Two cameras on a warehouse robot's centre line read code labels, one on the floor and one under the rack above, and each needs a clear pane that keeps dust out. One pane lies on the steel floor of the robot and the other under a plastic cover, clamped there by a ring; both close a round opening of 76 mm and meet six M3 screws on an 86 mm circle. The panes carry no load, the hall is dry, scratched ones are replaced in service, and 600 are needed a year before spares.

The two places share the same opening and screw circle, so one pane serves both and a single spare is stocked. Clear acrylic passes the view undistorted when it is flat. It is laser-cut from sheet, which also leaves a clean edge.

With no load to carry, 2 mm is enough, and the thin pane takes little of the camera's light. The diameter is 97 mm. That covers the opening by 10.5 mm all round and leaves 3.8 mm of material outside each screw hole.

The six holes are 3.4 mm for M3 screws. The play lets the acrylic grow and shrink with temperature, since a tight hole would start a crack. Acrylic scratches more easily than glass, but a pane is cheap and held by six screws only.

The model, in build123d:

```python
"""Camera window."""

from build123d import *

WINDOW_PCD = 86
WINDOW_T = 2
WINDOW_D = 97
CLEAR = {3: 3.4, 4: 4.5, 5: 5.5, 6: 6.6, 8: 9, 12: 12.5, 18: 18.5}
BELOW = (Align.CENTER, Align.CENTER, Align.MAX)


def circle_of(pcd, count, start=0, z=0):
    return [Rot(0, 0, start + 360 * k / count) * Pos(pcd / 2, 0, z) for k in range(count)]


def drill(places, d, depth):
    """Holes in the piece at hand, each down the z axis of its place."""
    with Locations(*places):
        Cylinder(d / 2, depth, align=BELOW, mode=Mode.SUBTRACT)


WINDOW_HOLES = circle_of(WINDOW_PCD, 6)

with BuildPart() as pane:
    Cylinder(WINDOW_D / 2, WINDOW_T, align=BELOW)
    drill(WINDOW_HOLES, CLEAR[3], WINDOW_T)

result = pane.part
```
